It closes a robot's pedestal and holds the shoulder's bearing and gearing. Heights run down from its top face.

The pedestal is 150 round, its rim at 20, with a 127 register 5 deep, a 126 bore below and six M5 threads on a 138 circle. The 80 mm outer ring of a crossed roller bearing lies from 2 to 15; a clamp ring holds it with eight M4 on a 92 circle. A 58 mm hub turns inside down to 21, then a flexing cup 50.8 across. The fixed gear ring is 70 round, seated at 43.3, with twelve M3 on a 62 circle. A 100 mm motor flange meets the housing at 47.3 with four M4 on an 86 circle, sealed by a 1.5 mm O-ring round the gear ring. M8 end stops stand at radius 63, at 105 and 181 degrees from +x; on the same count the pedestal's threads start at 30 and the motor flange's screws at 0. A dog sweeps 1 mm above the top. Torque 38 N m, tilting 67. 120 a year.

Bearing, gear ring and pedestal must share one axis, so the piece is turned from 6061-T6 bar. It takes two chuckings, and the second has to be trued to the bearing's seat.

From above, an 80 mm seat 15 deep ends on a shoulder 4 mm wide, which backs the outer ring. The 72 mm bore below clears the hub. The next bore, 53 mm, leaves 1.1 round the flexing cup. From below, a 70 mm seat centres the gear ring, with a step beside it for the O-ring.

The outside is a 20 mm deck on the pedestal's rim, with a 3 mm spigot in its register, over a 100 mm body that matches the motor flange. The deck's thickness takes 13.5 mm of M8 thread for the stops. The M5 heads are sunk 5.5 so that the dog passes over them.

Twelve M3 screws at 3 kN each, with friction of 0.15 at radius 31, hold 167 N m against 38.

The model, in CadQuery:

```python
"""Shoulder housing. Its flange is the pedestal's top."""

import math
import cadquery as cq

PITCH = {3: 0.5, 4: 0.7, 8: 1.25}  # ISO 261, coarse
CLEAR = {5: 5.5}  # ISO 273, medium
HEAD_ROOM = {5: 9.5}  # counterbores for ISO 4762
LEAD_IN = 0.5
PLAY = 0.04  # taken off a spigot
SIDES = (-1, 1)


def polar(radius, angle):
    return radius * math.cos(math.radians(angle)), radius * math.sin(math.radians(angle))


def circle_of(count, pcd, start=0):
    return [polar(pcd / 2, start + k * 360 / count) for k in range(count)]


J1_MID, J1_SWING = -57, 110  # middle of the arm's swing from +x, and its reach to each side, in degrees
PEDESTAL_D = 150
DECK_T, DECK_SPIGOT, DECK_SPIGOT_D = 20, 3, 127
PEDESTAL_SCREWS = circle_of(6, 138, 30)
STOP_R, STOP_M, STOP_TAP, STOP_REACH, STOP_TURN = 63, 8, 13.5, 31, 20
J1_STOPS = [polar(STOP_R, J1_MID + STOP_TURN + s * (J1_SWING + 1 + STOP_REACH)) for s in SIDES]
SPLINE_SEAT = 4
O_RING = 1.5
DISC_T = 6
HUB_NOSE = DISC_T + 1

# The sizes of the joint, and the levels and screw circles that follow from them.
bearing, sink = (50, 80, 13), 2
body_d, spline_d, teeth_d, cup_l = 100, 70, 50.8, 21.3
bearing_z = -sink - bearing[2]
cup_z = bearing_z - HUB_NOSE
spline_z = cup_z - cup_l
end_z = spline_z - SPLINE_SEAT
ring_screws = circle_of(8, 92, 22.5)
spline_screws = circle_of(12, 62, 15)
flange_screws = circle_of(4, 86)


def spin(points):
    """A half section of corners (r, z), revolved about z."""
    return cq.Workplane("XZ").polyline(points).close().revolve(360, (0, 0, 0), (0, 1, 0))


def tap_blind(points, z, way, m, depth):
    """Tapped holes that open at z towards way (1 up, -1 down) and end in the point of a 118 degree drill."""
    drill_r = round(m - PITCH[m], 1) / 2
    drill_depth = depth + 3 * PITCH[m]
    tip = drill_depth + drill_r * math.tan(math.radians(31))
    hole = spin([
        (0, 0),
        (m / 2, 0),
        (m / 2, -way * depth),
        (drill_r, -way * depth),
        (drill_r, -way * drill_depth),
        (0, -way * tip),
    ]).val()
    return (
        cq.Workplane("XY", origin=(0, 0, z))
        .pushPoints(points)
        .eachpoint(lambda loc: hole.moved(loc), True)
    )


# Seats the crossed roller bearing at one end and the circular spline, with its O-ring, at the other.
seat, cup, spline = bearing[1] / 2, teeth_d / 2 + 1.1, spline_d / 2
groove_z = end_z + 0.8 * O_RING
spigot, rim, low = (DECK_SPIGOT_D - PLAY) / 2, (PEDESTAL_D - PLAY) / 2, -DECK_T - DECK_SPIGOT

housing = spin([
    (seat + LEAD_IN, 0),
    (seat, -LEAD_IN),
    (seat, bearing_z),
    (seat - 4, bearing_z),
    (seat - 4, cup_z - 1.5),
    (cup, cup_z - 1.5),
    (cup, spline_z),
    (spline, spline_z),
    (spline, groove_z + 0.3),
    (spline + 0.3, groove_z),
    (spline + 2, groove_z),
    (spline + 2, end_z),
    (body_d / 2 - LEAD_IN, end_z),
    (body_d / 2, end_z + LEAD_IN),
    (body_d / 2, low),
    (spigot - LEAD_IN, low),
    (spigot, low + LEAD_IN),
    (spigot, -DECK_T),
    (rim, -DECK_T),
    (rim, -1),
    (rim - 1, 0),
])

housing = (
    housing
    .cut(tap_blind(ring_screws, 0, 1, 4, 11))
    .cut(tap_blind(spline_screws, spline_z, -1, 3, 8.5))
    .cut(tap_blind(flange_screws, end_z, -1, 4, 12.5))
    .copyWorkplane(cq.Workplane("XY"))
    .pushPoints(PEDESTAL_SCREWS)
    .cboreHole(CLEAR[5], HEAD_ROOM[5], 5.5, DECK_T)
    .cut(tap_blind(J1_STOPS, 0, 1, STOP_M, STOP_TAP))
)

result = housing
```
